Design the straight member of a robot's forearm, between a cast elbow and a wrist fitting.

1. Both neighbours are aluminium with round spigots, 69.85 mm in diameter and 20 mm long. Their shoulders stand 234 mm apart, and this distance sets the arm's geometry.
2. The joint axes at both ends must be parallel. Each spigot has a hole for a 4 mm pin, 10 mm from its shoulder, both on the same side.
3. A hose clamp bored 75 mm grips the outside, from 86 to 138 mm from the elbow's shoulder.
4. Cables run through the middle.
5. Worst load: a person leaning on the tool, about 110 Nm of bending at the elbow end.
6. Low mass matters, as the shoulder motor lifts it. Painted; 300 a year.

A round tube suits a load that can come from any side and leaves room for the cables. The clamp fixes its outside at 75 mm. I take 6061-T6 with a 3 mm wall.

Stock tube isn't true enough inside for a bonded joint, so both ends are bored to 70 mm, 21 mm deep. That leaves 0.075 mm a side for epoxy. The wall there is 2.5 mm: 110 Nm over 9.99 cm³ is 11 MPa. The bond sees about 110 Nm / (π × 35² × 20 mm³) = 1.4 MPa.

The ends are faced to 234 mm in the same turning job, so the length comes from the lathe. A reamed 4 mm hole through one wall at each end, 10 mm in, takes the pins that hold the axes parallel while the epoxy cures.

The model, in CadQuery:

```python
"""Fore tube. z = 0 is the elbow joint's axis; the elbow's shoulder lies at z = 78, the wrist fitting's at z = 312."""

import cadquery as cq

LEAD_IN = 0.5
PRESS = 0.02
FORE_BORE = 70
CROSS_PIN = (4, 8)
FORE_TUBE, ELBOW_END, WRIST_END, FORE_SPIGOT = (75, 3), 78, 312, 20


def profile(*points):
    """The half section of a round piece, as (diameter, z) corners."""
    return cq.Workplane("XZ").polyline([(d / 2, z) for d, z in points]).close()


FORE_PIN_Z = (ELBOW_END + FORE_SPIGOT / 2, WRIST_END - FORE_SPIGOT / 2)


def cross_holes(d, heights, fit):
    """Reamed in a jig; their pins set the axes at a link's ends parallel while its epoxy cures."""
    return (
        cq.Workplane("YZ", origin=(d / 2, 0, 0))
        .pushPoints([(0, z) for z in heights])
        .circle((CROSS_PIN[0] + fit) / 2)
        .extrude(-CROSS_PIN[1])
    )


FORE_TUBE_HOLES = cross_holes(FORE_TUBE[0], FORE_PIN_Z, PRESS)
size = FORE_TUBE
z0 = ELBOW_END
z1 = WRIST_END
seat = FORE_BORE
spigot = FORE_SPIGOT
holes = FORE_TUBE_HOLES

d, bore, depth = size[0], size[0] - 2 * size[1], spigot + 1
result = (
    profile(
        (seat, z0 + LEAD_IN),
        (seat + 2 * LEAD_IN, z0),
        (d, z0),
        (d, z1),
        (seat + 2 * LEAD_IN, z1),
        (seat, z1 - LEAD_IN),
        (seat, z1 - depth),
        (bore, z1 - depth - 1),
        (bore, z0 + depth + 1),
        (seat, z0 + depth),
    )
    .revolve(360, (0, 0), (0, 1))
    .cut(holes)
)
```
